The housing for a toy robot's lit eye. Datum: centre of its open back, x toward the outer end, z forward.

It encloses a circuit board, 31.2 × 8.8 × 1 mm, which rests on the back piece with its front at z = 5.3 and needs holding down. An LED at x = -9.5 reaches z = 10.5 and must be seen from the front. A plug leaves along +x, its axis at z = 6.57, y = -0.65. It is 6.8 × 2.5 mm, with a key 1.3 mm further out on the +y side in its rear half, and must go in one way only.

The back, 31.4 × 9.2 × 1.2 mm, snaps in. Its barbs, 5 mm wide, sit at x = -10.5 and 0 on both long sides, from z = 1.2 to 2.7, and reach y = ±5.1. A block lies 6 mm from the centre line, toward +y on one eye and -y on the other. Hand assembly, 40,000 a year.

The neighbouring block allows less than 12 mm of height, so the case is 11.8 mm high, 34 mm long and 12 mm deep. Walls of 1.2 mm leave 31.6 × 9.4 mm inside at the back, just enough for board and back piece.

Four short ribs come down from the front wall to z = 5.3 and overlap the board's edges by about 0.6 mm, so it is held without screws. The window in front, 13.4 × 7 mm, lies before the LED, whose tip stays 1.5 mm inside the front face.

The barbs catch in four windows in the long walls. Each has 0.25 mm of room behind the catch, so it clicks home even when lengths scatter.

The end opening copies the plug's keyed outline with about 0.4 mm of room, so a reversed plug won't enter.

ABS flexes enough to snap. The tool needs three slides: one for the plug's opening and two for the barb windows.

CAD program (FreeCAD, mm):

```python
"""Eye case."""

import math

import FreeCAD as App
import Part
from FreeCAD import Vector

DRAFT = 0.6  # on all deep walls of the mouldings
SNAP_PLAY = 0.25  # room behind a catch once the piece is home, so that it clicks in although the lengths scatter
PITCH = 12
PORT, PORT_KEY = (7.2, 3), 1.3
HEADER_PITCH = 2.54
HEADER_PIN_L = 5.8
PLUG_L = 15
EYE = (34, 11.8, 12)
EYE_WALL = 1.2
EYE_WINDOW, EYE_WINDOW_X = (13.4, 7), -8.8
EYE_BOARD, EYE_BOARD_Z, EYE_HEADER_X = (31.2, 8.8, 1), 4.3, 9.5
EYE_PORT_Z = EYE_BOARD_Z + EYE_BOARD[2] + HEADER_PITCH / 2
EYE_BARBS_X = (-10.5, 0)
EYE_BARB_H = 1.5
BARB_L = 5
X_AXIS, Z_AXIS = Vector(1, 0, 0), Vector(0, 0, 1)


def tapered_block(length, width, height, dx, dy):
    """Block on z = 0, centred on the z axis, whose sides come in by dx and dy towards the top."""
    x, y = length / 2, width / 2
    wedge = Part.makeWedge(-x, 0, -y, -y + dy, -x + dx, x, height, y, y - dy, x - dx)
    return wedge.rotated(Vector(), X_AXIS, 90)


def rounded_block(length, width, height, radius=0.4):
    """Drafted block on z = 0 with rounded upright edges."""
    inset = height * math.tan(math.radians(DRAFT))
    x, y = length / 2 - radius, width / 2 - radius
    pieces = [tapered_block(2 * x, width, height, 0, inset)]
    for i, (sx, sy) in enumerate(((1, 1), (-1, 1), (-1, -1), (1, -1))):
        centre = Vector(sx * x, sy * y, 0)
        corner = Part.makeCone(radius, radius - inset, height, centre, Z_AXIS, 90)
        pieces.append(corner.rotated(centre, Z_AXIS, 90 * i))
    return tapered_block(length, 2 * y, height, inset, 0).multiFuse(pieces).removeSplitter()


def cup(length, width, height, wall):
    """Drafted box that is open at z = 0."""
    outside = rounded_block(length, width, height)
    return outside.cut(rounded_block(length - 2 * wall, width - 2 * wall, height - wall))


def port_room(inside, outside):
    """What a plug's opening takes out of a wall that lies between these distances from the header's face."""
    # keyed opening; the key lies at +y, in the lower half
    y, z = PORT[0] / 2, PORT[1] / 2
    outline = [(-y, -z), (y + PORT_KEY, -z), (y + PORT_KEY, 0), (y, 0), (y, z), (-y, z), (-y, -z)]
    start = Vector(EYE_HEADER_X + inside, -PORT_KEY / 2, EYE_PORT_Z)
    wire = Part.makePolygon([start + Vector(0, v, w) for v, w in outline])
    return Part.Face(wire).extrude(Vector(outside - inside, 0, 0))


def eye_windows(deep):
    """Windows for the barbs of the back, through both long walls."""
    windows = []
    for x in EYE_BARBS_X:
        for s in (-1, 1):
            y = s * (EYE[1] / 2 - EYE_WALL - 0.3 + deep / 2)
            corner = Vector(x - (BARB_L + 0.4) / 2, y - deep / 2, EYE_WALL - SNAP_PLAY)
            windows.append(Part.makeBox(BARB_L + 0.4, deep, SNAP_PLAY + EYE_BARB_H + 0.15, corner))
    return windows


length, width, height = EYE
seat = EYE_BOARD_Z + EYE_BOARD[2]
part = cup(length, width, height, EYE_WALL)

# ribs that hold the board down
rib_h = height - EYE_WALL - seat
rib_inset = rib_h * math.tan(math.radians(DRAFT))
rib = tapered_block(1.1, 1.4, rib_h, rib_inset, rib_inset).rotated(Vector(), X_AXIS, 180)
rib_y = (width - 2 * EYE_WALL - 0.6) / 2
ribs = [
    rib.translated(Vector(x, y, height - EYE_WALL))
    for x in (-PITCH / 2, PITCH / 2)
    for y in (-rib_y, rib_y)
]
part = part.multiFuse(ribs).removeSplitter()

window = Part.makeBox(
    *EYE_WINDOW,
    2 * EYE_WALL,
    Vector(EYE_WINDOW_X - EYE_WINDOW[0] / 2, -EYE_WINDOW[1] / 2, height - EYE_WALL),
)
part = part.cut([window, *eye_windows(2 * EYE_WALL), port_room(HEADER_PIN_L, PLUG_L)])

result = part.removeSplitter()
Part.show(result)
```
